Seen from behind, a mower's sensor bar lies on a round hoop tube, with a dirt-catching crevice between them. This part covers that joint in the middle of the machine.

From the middle of the bar's rear face:
- Bar: 20 mm high, 674 mm long, flat at the rear.
- Hoop tube: Ø35, its axis 27.5 mm below, its rearmost line 2.5 mm ahead of the bar's face.
- Sensor plate: lies on the bar's top and stands out 30 mm behind the bar's face, over the middle 200 mm. Two screw heads hang 5 mm below it, 16 mm behind the bar's face, and the sensor on it stands out 80 mm.
- Fixing points in the bar: two, for 4.8 mm screws, 120 mm to each side at mid-height.
- A Ø5 sensor lead enters the hoop from the rear, 70 mm to the right and 27.5 mm below. The lip of its grommet is Ø22 and stands 2 mm behind the hoop's rearmost line. The cover must come off without unplugging it.

It carries no load beyond its own weight and a passing hand. Rain and sun. 300 a year.

With no load to carry and a flat face to lie on, a flat plate is enough. It is 1.5 mm DC01, laser-cut and powder coated, with no bends.

The plate is 380 mm wide and 42 mm high. It starts 1.5 mm below the bar's top edge, so it can't stand proud, and hangs to 33.5 mm below the bar's middle. That covers the crevice and reaches past the hoop's axis. The hoop lies 2.5 mm further forward and the lead's grommet takes up 2 mm of that, so the plate clears the grommet by 0.5 mm, touches only the bar and sits flat. Below the bar its ends taper in by 30 mm a side, and the six outer corners are rounded.

For the sensor lead there is a notch 14 mm wide, open at the bottom and rising 15 mm. The cover can't go straight up: it meets the sensor plate after 1.5 mm, and must rise 8.5 mm to clear the lead. Nor can it be drawn straight back, as its top edge meets the screw heads under that plate. So its foot is swung out by 45° about its top edge. It then hangs only 42 × cos 45° = 30 mm below that edge, while the lead's top is 33.5 mm below it, and the cover slides out to the left over the lead with the plug still in. Two 5.5 mm holes give the 4.8 mm screws some play for the bar's drilling.

CAD program (build123d, mm):

```python
"""Bar cover. Hangs behind the bar and the hoop, and is notched for the sensor lead.

The origin is the middle of the bar's rear face. Seen from behind, x points left, y down and z toward the viewer.
"""

from build123d import *

SKIN = 1.5
CLEAR = {3: 3.4, 4: 4.5, 5: 5.5, 6: 6.6, 8: 9, 10: 11, 12: 13}  # clearance holes
BAR_H = 20
BAR_COVER_X = 190
BAR_COVER_H = 42
BAR_COVER_SPAN = 240


def grid(dx, dy, z=0.0):
    """Places at the corners of a rectangle, or at the ends of a line if a side is 0."""
    return [Pos(x, y, z) for y in sorted({-dy / 2, dy / 2}) for x in sorted({-dx / 2, dx / 2})]


def flipped(points):
    return [(-p[0], *p[1:]) for p in points]


def both_sides(points):
    """A symmetric outline from its left half."""
    return list(points) + flipped(points)[::-1]


def pierce(d, *places, reach=6):
    """Holes through a sheet that lies on either side of the places."""
    with Locations(*places):
        Cylinder(d / 2, 2 * reach, mode=Mode.SUBTRACT)


def outline(points, plane=Plane.XY):
    """A face from corners (u, v) or (u, v, radius)."""
    face = Face(Wire.make_polygon([p[:2] for p in points]))
    for p in points:
        if len(p) > 2:
            face = face.fillet_2d(p[2], [face.vertices().sort_by_distance((*p[:2], 0))[0]])
    return plane * (face if face.normal_at().Z > 0 else -face)


HOOP_WAY_X = 70

top = 1.5 - BAR_H / 2
with BuildPart() as cover:
    with BuildSketch():
        add(outline(both_sides([(BAR_COVER_X, top, 2), (BAR_COVER_X, BAR_H / 2, 2), (BAR_COVER_X - 30, top + BAR_COVER_H, 4)])))
        with Locations((-HOOP_WAY_X, top + BAR_COVER_H)):
            SlotOverall(30, 14, rotation=90, mode=Mode.SUBTRACT)
    extrude(amount=SKIN)
    pierce(CLEAR[5], *grid(BAR_COVER_SPAN, 0))

result = cover.part
```
